- Clamps the inner ring of a thin crossed roller bearing onto a robot's tool flange. The bearing needs at least 2.2 kN on its face.
- Datum: the flange's seat for this part; heights count toward the reducer.
- Bearing ring: bore 40, outside 45, its face at 0.65. A fixed ring of bore 47 surrounds it.
- The flange's boss, Ø24, passes through the middle.
- A thin flexing reducer diaphragm begins at 3.65 and must not be touched.
- Six M2.5 threads on Ø34 in the flange.
- Runs in grease, turning with the tool.
- Quantity: 1,200 a year.

There are 3.65 mm for disc, screw heads and clearance. The disc is 2.7 mm thick at its heel and 2.2 at its rim, and stays 0.8 mm clear of the diaphragm. Countersunk screws keep their heads inside that thickness.

If rim and seat touched together, tolerances would decide whether the bearing was clamped at all. So the rim, Ø44.5, meets the bearing first, with 0.15 mm still open under the Ø30 heel. The screws sit outside the heel and dish the disc until the heel lands. The spring of the disc then holds the ring, with an estimated 2.7 to 5.5 kN, still to be tested. The screws are tightened crosswise, so that it dishes evenly.

A plate this thin, worked as a spring, needs strong steel: 42CrMo4, quenched and tempered. It is turned, because the step between rim and heel sets the clamping, then drilled and countersunk. Blackening adds next to no thickness.

CAD program (OpenSCAD, mm):

```openscad
// Clamp disc. Here z runs from the reducer toward the flange, whose seat lies at z = 60.65.

$fn = 96;
eps = 0.01;

CUP_BOSS = 24;
CUP_SEAT = 57;
DIAPHRAGM_GAP = 0.8;
J6_BEARING_BACK = 60;
CLAMP_HEEL = 60.5;
EDGE = 0.3;
HEEL_EDGE = 0.2;
SCREW = 2.5;
CLEAR = 2.9;
SUNK_HEAD = 2.24;  // ISO 10642, in diameters

CLAMP_BACK = CUP_SEAT + DIAPHRAGM_GAP;
RIM = 44.5;
HEEL = 30;
SCREW_CIRCLE = 34;
SCREW_COUNT = 6;

// its rim meets the bearing's inner ring first, and the screws dish it until its heel sits on the flange
module clamp_blank() {
    rim = RIM / 2;
    heel = HEEL / 2;
    bore = CUP_BOSS / 2;
    rotate_extrude()
        polygon([
            // outside
            [rim - EDGE, CLAMP_BACK],
            [rim, CLAMP_BACK + EDGE],
            [rim, J6_BEARING_BACK - EDGE],
            [rim - EDGE, J6_BEARING_BACK],
            [heel, J6_BEARING_BACK],
            [heel, CLAMP_HEEL - HEEL_EDGE],
            [heel - HEEL_EDGE, CLAMP_HEEL],
            // inside
            [bore + EDGE, CLAMP_HEEL],
            [bore, CLAMP_HEEL - EDGE],
            [bore, CLAMP_BACK + EDGE],
            [bore + EDGE, CLAMP_BACK]
        ]);
}

// A clearance hole, countersunk from the back
module clamp_screw() {
    r = CLEAR / 2;
    head = SUNK_HEAD * SCREW / 2;
    rotate_extrude()
        polygon([
            [0, CLAMP_BACK - eps],
            [head + eps, CLAMP_BACK - eps],
            [r, CLAMP_BACK + head - r],
            [r, CLAMP_HEEL],
            [0, CLAMP_HEEL]
        ]);
}

difference() {
    clamp_blank();

    // clamp screws
    for (k = [0 : SCREW_COUNT - 1])
        rotate([0, 0, 30 + 360 * k / SCREW_COUNT])
            translate([SCREW_CIRCLE / 2, 0, 0])
                clamp_screw();
}
```
